In the floor of a mower's chassis is a round hatch, through which the cutting motor's housing, up to 70 mm across, moves up and down. This part clamps the rubber seal there. Heights count from the hatch's seat, and x runs forward from its centre. The seal's flange reaches to radius 57. It is 2.5 mm thick over its bead at radius 55, and wants squeezing to 2. Five bosses for 4.2 mm screws lie at radius 62, the first at x -62.

At x -50 stands the height screw, with a 4 mm journal from 5 to a shoulder, 4.8 mm across, at 11. The yoke that it moves must stop at 11 as well. Two bearing housings of 28 mm pass at x -62, 42 mm each side. The drive can push with 200 N. Make 10,000 a year.

I make it a flat ring in glass-filled nylon, 3.5 mm thick, with a collar round its inner edge that rises to 10 and stiffens it. Its 75 mm opening clears the motor housing by at least 2.5 mm all round. Five feet reach down to the hatch's seat, so the screws close on hard stops and the seal always gets its 2 mm.

A boss at x -50 guides the screw's journal in a 4.15 mm hole and carries the shoulder. Together with two small pegs, 14 mm each side, it also stops the yoke at 11, on three points. Two 30 mm cut-outs let the bearing housings pass.

The weak spot is the shoulder's narrow land. At 200 N on 4.6 mm² it presses with 44 MPa, which is a lot for damp nylon. It happens only when the drive runs against the upper stop, and needs an endurance test.

The model, in OpenSCAD:

```openscad
// Lift frame. Clamps the bellows into the tub's hatch, carries the lead screw, and stops the yoke at the lowest cut. Here z counts from the lawn, and the hatch's seat lies at 134.

$fn = 96;

SIDES = [-1, 1];  // right, left
DRAFT = 1;
FINE_DRAFT = 0.6;
CLEAR = 4.6;
CUP_R = 33.5;
HATCH_Z = 134;
FRAME_SCREWS = 5;
FRAME_SCREW_R = 62;
FRAME_TOP_Z = 145;
ROD_AT = [-62, 42];
ROD_POCKET_R = 15.5;
LEAD_X = -50;

// A round pin, d across at start, that narrows toward end by lean degrees.
module peg(at, d, start, end, lean = 0) {
    long = abs(end - start);
    tip = d / 2 - long * tan(lean);
    translate([at.x, at.y, min(start, end)])
        cylinder(h = long, r1 = end > start ? d / 2 : tip, r2 = end > start ? tip : d / 2);
}

// The spot (x, y) on both sides of the mower.
function pairs(p) = [for (side = SIDES) [p.x, side * p.y]];

function ring(count, radius, start = 0) =
    [for (k = [0 : count - 1]) radius * [cos(start + 360 * k / count), sin(start + 360 * k / count)]];

// A profile (r, z) revolved about z.
module turned(profile) {
    rotate_extrude($fn = 288) polygon(profile);
}

frame_screws = ring(FRAME_SCREWS, FRAME_SCREW_R, 180);
RODS = pairs(ROD_AT);
FRAME_Z = HATCH_Z + 2;

difference() {
    union() {
        turned([
            [CUP_R + 4, FRAME_Z],
            [FRAME_SCREW_R + 5.5, FRAME_Z],
            [FRAME_SCREW_R + 5.4, FRAME_Z + 3.5],
            [CUP_R + 7.2, FRAME_Z + 3.5],
            [CUP_R + 7, FRAME_TOP_Z - 1],
            [CUP_R + 4.2, FRAME_TOP_Z - 1]
        ]);
        for (p = frame_screws) peg(p, 9, FRAME_Z + 1, HATCH_Z);
        peg([LEAD_X, 0], 12, FRAME_Z + 1, FRAME_TOP_Z, DRAFT);
        for (p = pairs([LEAD_X - 2, 14])) peg(p, 4.5, FRAME_Z + 1, FRAME_TOP_Z, DRAFT);
    }
    for (p = frame_screws) peg(p, CLEAR, HATCH_Z - 1, FRAME_Z + 5, FINE_DRAFT);
    for (p = RODS) peg(p, 2 * ROD_POCKET_R - 1, FRAME_Z - 1, FRAME_TOP_Z, -DRAFT);
    peg([LEAD_X, 0], 4.15, FRAME_TOP_Z + 1, FRAME_TOP_Z - 7);
}
```
